- One of two pivots on which the housing of a tilting rotary table hangs. This one also carries the tilt clamp.
- Datum: the tilt axis, with stations outwards from the table's centre.
- Housing: 130 mm bore, flat floor at 238.
- Bush: 80 mm bore, 259 to 290. Its 120 mm flange runs against the trunnion at 259.
- Wave washer, 52 x 62 mm, needs a seat at 292 and pushes the clamp disc outwards.
- Clamp disc: 48 mm bore, 294.8 to 383, with a 14 x 9 x 80 mm key.
- Thrust bearing: 40 mm bore, 383 to 396. Then an M40 x 1.5 nut, closed at 425.
- Loads: up to 9.3 / 2 + 0.5 = 5.2 kN across in use; 18 kN pull from the nut; 200 N × 0.11 m × 180 × 0.3 = 1,190 N m from the disc when the crank is forced against a stop.
- Oiled weekly. 30 a year.

Everything on this pivot slides on from outside, so the diameters step down: 130, 80, 48 and 40 mm. I turn it from C45 and mill the key seat.

The journal is 79.94 mm and carries 5,200 / (80 × 29) = 2.2 MPa. Its end at station 292 is the washer's seat. The 48 mm part stops at 381, 2 mm inside the disc, so the nut always presses the disc and never the shoulder. The thread begins at 393; before it the bearing slides on a plain 39.94 mm seat.

Torque is the hard case. The key seat leaves about 42.5 mm of shaft: 16 × 1,190,000 / (π × 42.5³) = 79 MPa.

The flange is 21 mm thick and centres in the housing. Six M10 screws and a 10 mm dowel on a 105 mm circle share 1,190 / 0.0525 = 23 kN. The screw heads lie 1 mm below the face, because the bush's flange runs over them.

The model, in OpenSCAD:

```openscad
// Left trunnion.

$fn = 192;

RUN = 0.06;
SLIP = 0.03;
CLEAR = [11, 18];  // hole and counterbore for a cap screw
KEY = [14, 9, 80, 5.5];  // width, height, length, depth in the shaft
THRUST_T = 13;
FLANGE_X = 238;
FLANGE_D = 130;
COLLAR_X = 259;
JOURNAL_D = 80;
WALL_X = 290;
DISC_X = 383;
DISC_BORE = 48;
LEFT_END = 416;
WAVE_X = WALL_X + 2;
CLAMP_M = 40;
SCREW_CIRCLE = 105;
DOWEL_D = 10;
KEY_AT = 338;
SINK = 11;  // depth of the screws' heads
CLAMP_NUT_X = DISC_X + THRUST_T;
RACE_SEAT = [CLAMP_M - RUN, DISC_X - 2, CLAMP_NUT_X - 3];  // the clamp's bearing slides here
eps = 0.01;

// diameter, station, chamfer
TRUNNION = [
    [0, FLANGE_X],
    [FLANGE_D - SLIP, FLANGE_X, 1],
    [FLANGE_D - SLIP, COLLAR_X, 0.5],
    [JOURNAL_D - RUN, COLLAR_X],
    [JOURNAL_D - RUN, WAVE_X, 1],
    [DISC_BORE - SLIP, WAVE_X],
    [DISC_BORE - SLIP, DISC_X - 2, 0.5],
    [RACE_SEAT[0], RACE_SEAT[1]],
    [RACE_SEAT[0], RACE_SEAT[2]],
    [CLAMP_M, RACE_SEAT[2]],
    [CLAMP_M, LEFT_END, 1.5],
    [0, LEFT_END]
];

// A half section as [radius, station] points, with its chamfers.
function corners(outline) =
    let (plain = [for (p = outline) [p[0] / 2, p[1]]], n = len(plain))
    [for (k = [0 : n - 1])
        let (
            p = plain[k],
            size = len(outline[k]) > 2 ? outline[k][2] : 0,
            sides = size > 0 ? [plain[(k + n - 1) % n], plain[(k + 1) % n]] : [[p[0] + 1, p[1]]]
        )
        for (q = sides) p + (q - p) * size / norm(q - p)];

module on_circle(d, count, z, start = 0) {
    for (k = [0 : count - 1])
        rotate([0, 0, start + 360 * k / count])
            translate([d / 2, 0, z])
                children();
}

module hole(d, depth) {
    translate([0, 0, -depth])
        cylinder(d = d, h = depth + 1);
}

module key_seat() {
    width = KEY[0];
    height = KEY[1];
    length = KEY[2];
    translate([DISC_BORE / 2 - KEY[3], 0, KEY_AT])
        rotate([0, 90, 0])
            linear_extrude(height = height)
                hull()
                    for (s = [-1, 1])
                        translate([s * (length - width) / 2, 0])
                            circle(d = width);
}

difference() {
    rotate_extrude()
        polygon(corners(TRUNNION));

    key_seat();

    on_circle(SCREW_CIRCLE, 6, COLLAR_X, 30) {
        hole(CLEAR[0], COLLAR_X - FLANGE_X + eps);
        hole(CLEAR[1], SINK);
    }

    on_circle(SCREW_CIRCLE, 1, COLLAR_X)
        hole(DOWEL_D, COLLAR_X - FLANGE_X + eps);
}
```
